The top of a mower's cutting deck carries a 13 kg engine, whose cutter can load it with 15 N·m, and a belt-driven generator that pulls with 420 N. From the crankshaft, x left and y rearward, the engine has a 60 mm pilot, three M8 bolts on a 203 mm circle (one straight ahead) and a 22 mm exhaust pipe at (−112, −140). The generator swings 16° each way on a square-necked M8 bolt at (78, 208.4). In mid-swing its 22 mm shaft is 78 mm to the right of that bolt and its clamping bolt 156 mm.
Separate doublers lie under both units. A 3 mm skirt, bent to 6 mm outside radii, is welded below along x ±272 up to y −130, x ±286 from y −50 to 118, and across the rear corners to (±118, 286). A chain curtain hangs at y −362, 20 mm below the top, and needs a guard in front. It is wet underneath; 600 a year.

Doublers spread the loads of engine and generator, so the top itself can be 3 mm S235, the same as the skirt it is welded to.

The laser cuts every opening in one setting, which keeps the generator's pivot and slots true to the crankshaft. The pilot hole is 60.5 mm, the engine's bolt holes are 9 mm, and the exhaust has 28 mm, so that the hot pipe doesn't touch. A square 8.5 mm hole keeps the generator's pivot bolt from turning. Round it run two curved slots, 28 mm wide for the shaft and 8.5 mm for the clamping bolt, which let the generator swing to tension its belts.

The outline follows the skirt's outer face, and its corners have the same 6 mm radius, so that the edges meet flush for welding.

At the front, 30 mm of sheet is folded down at 45°. This apron covers the tops of the chains and stiffens the only edge that has no skirt below it.

The model, in CadQuery:

```python
"""Deck top. The crankshaft at the origin, the upper face at z = 0."""

import math
import cadquery as cq

CLEAR = {3: 3.4, 4: 4.5, 5: 5.5, 6: 6.6, 8: 9, 10: 11, 12: 13}  # clearance holes
SHEET_EDGE = 0.35  # cut edges of pieces too large for the tumbler are brushed back so far, in the flat
DECK_T = 3
DECK_BEND = 3
MOUTH_Y, MOUTH_HALF, LIP, LIP_CORNER = -375, 272, 30, 16
DECK_HALF, FLARE_Y = 286, (-130, -50)
DECK_CORNER = DECK_HALF * math.tan(math.radians(22.5))
TAIL_PIPE_AT = (-112, -140)
TAIL_PIPE_HOLE = 28
ENGINE_PCD = 203
ENGINE_PILOT = 60
GEN_Y = 208.4
GEN_EAR = 78
GEN_SWING, GEN_HOLE, GEN_BOLT_HOLE = 16, 28, 8.5  # it swings 21.5 in to take the belts and as far out to tension them, on DIN 603 bolts


def polar(r, angle, about=(0, 0)):
    return about[0] + r * math.cos(math.radians(angle)), about[1] + r * math.sin(math.radians(angle))


def both_halves(*points):
    """Corners on one side of u = 0, followed by their mirror images."""
    return [*points, *((-p[0], *p[1:]) for p in reversed(points))]


ENGINE_BOLTS = [polar(ENGINE_PCD / 2, -90 + 120 * k) for k in range(3)]
DECK_PLAN = [(MOUTH_HALF, FLARE_Y[0]), (DECK_HALF, FLARE_Y[1]), (DECK_HALF, DECK_CORNER), (DECK_CORNER, DECK_HALF)]


def deck_holes():
    """About the crankshaft: the engine's pilot and bolts; the generator's shaft, pivot and tensioning slot."""
    pivot = (GEN_EAR, GEN_Y)
    holes = (
        cq.Workplane("XY")
        .circle(ENGINE_PILOT / 2 + 0.25)
        .pushPoints(ENGINE_BOLTS)
        .circle(CLEAR[8] / 2)
        .pushPoints([pivot])
        .rect(GEN_BOLT_HOLE, GEN_BOLT_HOLE)
    )
    for reach, width, swing in ((GEN_EAR, GEN_HOLE, GEN_SWING), (2 * GEN_EAR, GEN_BOLT_HOLE, GEN_SWING + 1.5)):
        start, end = 180 - swing, 180 + swing
        outer, inner = reach + width / 2, reach - width / 2
        holes = (
            holes.moveTo(*polar(outer, start, pivot))
            .threePointArc(polar(outer, 180, pivot), polar(outer, end, pivot))
            .threePointArc(polar(width / 2, end + 90, polar(reach, end, pivot)), polar(inner, end, pivot))
            .threePointArc(polar(inner, 180, pivot), polar(inner, start, pivot))
            .threePointArc(polar(width / 2, start - 90, polar(reach, start, pivot)), polar(outer, start, pivot))
            .close()
        )
    return holes.extrude(-DECK_T)


root = MOUTH_Y + 10
deck = (
    cq.Workplane("XY")
    .polyline(both_halves((MOUTH_HALF, root), *DECK_PLAN))
    .close()
    .extrude(-DECK_T)
    .edges("|Z and (not <Y)")
    .fillet(DECK_T + DECK_BEND)
    .cut(deck_holes())
    .cut(cq.Workplane("XY").center(*TAIL_PIPE_AT).circle(TAIL_PIPE_HOLE / 2).extrude(-DECK_T))
)

# apron over the chains
tip = polar(LIP, 225, (MOUTH_Y, 0))
inside = (MOUTH_Y + DECK_T * math.tan(math.radians(22.5)), -DECK_T)
apron = (
    cq.Workplane("YZ")
    .polyline([(root, 0), (MOUTH_Y, 0), tip, polar(DECK_T, -45, tip), inside, (root, -DECK_T)])
    .close()
    .extrude(MOUTH_HALF, both=True)
    .edges(cq.selectors.NearestToPointSelector((0, MOUTH_Y, 0)))
    .fillet(DECK_T + DECK_BEND)
    .edges(cq.selectors.NearestToPointSelector((0, *inside)))
    .fillet(DECK_BEND)
    .edges("|(0,1,-1)")
    .chamfer(LIP_CORNER)
)

# the rims of both faces, without the lines where the bend begins and ends
result = (
    deck.union(apron)
    .edges("not (|Z or |(0,1,-1))")
    .filter(lambda e: abs(e.Center().x) > 1 or abs(e.Center().y - MOUTH_Y) > 5)
    .chamfer(SHEET_EDGE)
)
```
